One of two side beams in a spraying quadcopter's frame, this part joins two folding arms and carries half of a tank with 62 kg of liquid in it. Measure from the middle of its outer face, y to the rear, z up. At y = ±300 mm an arm bracket outside and a corner fitting inside are drawn together by four M8 bolts, ±28 along and ±18 in height, with 14 mm sleeves round them. M4 screws hold load cells on top (y = 14, 86, -89, -161), housings on top (215, -228), a battery guide inside (155; z = -30, 25), a hose coupler outside (148; z = -32, 4) and two arm clips outside, in pairs 18 apart about (57, -15) and (-57, -25), which fall toward the rear by 9.6° and 17.9°. Three motor and signal leads run its length, sheltered. Rotors lift 580 N each, 836 mm behind and 795 mm ahead of the middle. The tank hangs 38 mm inboard, and housings begin at y = ±349. Spray reaches it; 1,000 a year.

The beam mainly bends upright, and cables must run inside it, so I take a box section: 6061-T6, 30 wide, 90 high, with 2 mm walls. As a worst case I hang all the weight at mid-length. Then 580 N x 0.836 m = 485 N m, and the section gives about 55 MPa on average where a screw hole weakens its top. At the hole's edge the stress is about 2.5 times that, 140 MPa, which is still well under the alloy's yield of 240 MPa.

It is sawn to 692 mm, which leaves 3 mm to the housing at each end, then drilled in a jig and anodised. No tool is needed beyond the jig.

Four 40 mm holes in the inner wall let a hand pass the leads along. They sit at mid-height, where bending stress is least. At each bracket the inner wall has 14.2 mm holes that admit the sleeves, and the outer wall has 8.2 mm holes that stop them. A 2 mm wall holds too little M4 thread, so the fourteen screw points are 6 mm holes for blind rivet nuts.

The part in CadQuery (millimetres):

```python
"""Right rail. The origin is the middle of the box, so its outer face is at x = 15."""

import math
import cadquery as cq

RAIL_W, RAIL_H, RAIL_L, RAIL_WALL, RAIL_OUT = 30, 90, 692, 2, 198
RAIL_CORNER = 1  # inside the box sections
RAIL_Z = 580  # height of the frame
CROSS_Y = 300
FORK_BOLTS = [(y, z) for y in (-28, 28) for z in (-18, 18)]  # about the cross member's axis
CRUSH_D = 14
LOOM_HOLES, LOOM_HOLE_D = range(-180, 91, 90), 40  # in the rails' inner walls: the leads are handed along through them
RIVET_NUT_D = 6
HINGE_X, HINGE_Y, HINGE_RISE = 242, 286, {1: 7, -1: 13}
ARM_ANGLE = 37
ARM_ROLL = {1: 12, -1: 22}  # the pins lean: the rear arms rise as they fold, and the front arms sink until their blades pass under the rear hinges
TUBE_V = 14
FOLD = {end: 180 - math.degrees(math.atan(1 / (math.tan(math.radians(ARM_ANGLE)) * math.cos(math.radians(roll))))) for end, roll in ARM_ROLL.items()}  # until the arm lies along the rail
CLIP_REACH = 222
CLIP_SCREWS = [(-62, z) for z in (-9, 9)]
COUPLER_Y = 134
COUPLER_Z = 566
LOAD_CELLS = (50, -125)
CELL_SCREW = 36
GUIDE_Y = 155
GUIDE_SCREWS = (550, 605)
WING_SCREW_Y = {1: 215, -1: -228}


def sin(degrees):
    return math.sin(math.radians(degrees))


def cos(degrees):
    return math.cos(math.radians(degrees))


def hinge(end):
    """The axes u, v, w of one arm's fold, at the middle of its pin."""
    roll = ARM_ROLL[end]
    u = cq.Vector(cos(ARM_ANGLE), end * sin(ARM_ANGLE), 0)
    v = cq.Vector(-sin(ARM_ANGLE) * cos(roll), end * cos(ARM_ANGLE) * cos(roll), -end * sin(roll))
    origin = (HINGE_X, end * HINGE_Y, RAIL_Z + end * HINGE_RISE[end])
    return cq.Location(cq.Plane(origin, u, u.cross(v)))


def spot(place, *point):
    return cq.Vector(*(place * cq.Location(cq.Vector(*point))).toTuple()[0])


def clip_place(end):
    """Where a folded arm's clip meets the rail: x away from the rail, z along the tube."""
    folded = hinge(end) * cq.Location(cq.Vector(0, 0, 0), cq.Vector(0, 0, 1), -FOLD[end])
    at = spot(folded, CLIP_REACH, TUBE_V, 0)
    along = spot(folded, 1, 0, 0) - spot(folded, 0, 0, 0)
    return cq.Location(cq.Plane((RAIL_OUT, at.y, at.z), (1, 0, 0), along))


def drilled(wall, points, d, depth):
    return wall.pushPoints(points).circle(d / 2).extrude(depth)


# Rivet nuts for clips, hose coupler, battery guide, trays and load cells
clips = [spot(clip_place(end), 0, y, z) for end in (1, -1) for y, z in CLIP_SCREWS]
outer_seats = [(p.y, p.z - RAIL_Z) for p in clips] + [(COUPLER_Y + 14, COUPLER_Z + z - RAIL_Z) for z in (-18, 18)]
inner_seats = [(GUIDE_Y, z - RAIL_Z) for z in GUIDE_SCREWS]
top_seats = [(0, y) for y in (*WING_SCREW_Y.values(), *(y + way * CELL_SCREW for y in LOAD_CELLS for way in (1, -1)))]

bolts = [(end * CROSS_Y + y, z) for end in (1, -1) for y, z in FORK_BOLTS]

outer = cq.Workplane("YZ", origin=(RAIL_W / 2, 0, 0))
inner = cq.Workplane("YZ", origin=(-RAIL_W / 2, 0, 0))
top = cq.Workplane("XY", origin=(0, 0, RAIL_H / 2))

bore = (
    cq.Workplane("XY")
    .box(RAIL_W - 2 * RAIL_WALL, RAIL_L, RAIL_H - 2 * RAIL_WALL)
    .edges("|Y")
    .fillet(RAIL_CORNER)
)

result = (
    cq.Workplane("XY")
    .box(RAIL_W, RAIL_L, RAIL_H)
    .edges("|Y")
    .fillet(RAIL_CORNER + RAIL_WALL)
    .cut(bore)
    .cut(drilled(outer, bolts, 8.2, -6))
    .cut(drilled(inner, bolts, CRUSH_D + 0.2, 7))
    .cut(drilled(outer, outer_seats, RIVET_NUT_D, -5))
    .cut(drilled(inner, inner_seats, RIVET_NUT_D, 5))
    .cut(drilled(top, top_seats, RIVET_NUT_D, -5))
    .cut(drilled(inner, [(y, 0) for y in LOOM_HOLES], LOOM_HOLE_D, 15))
)
```
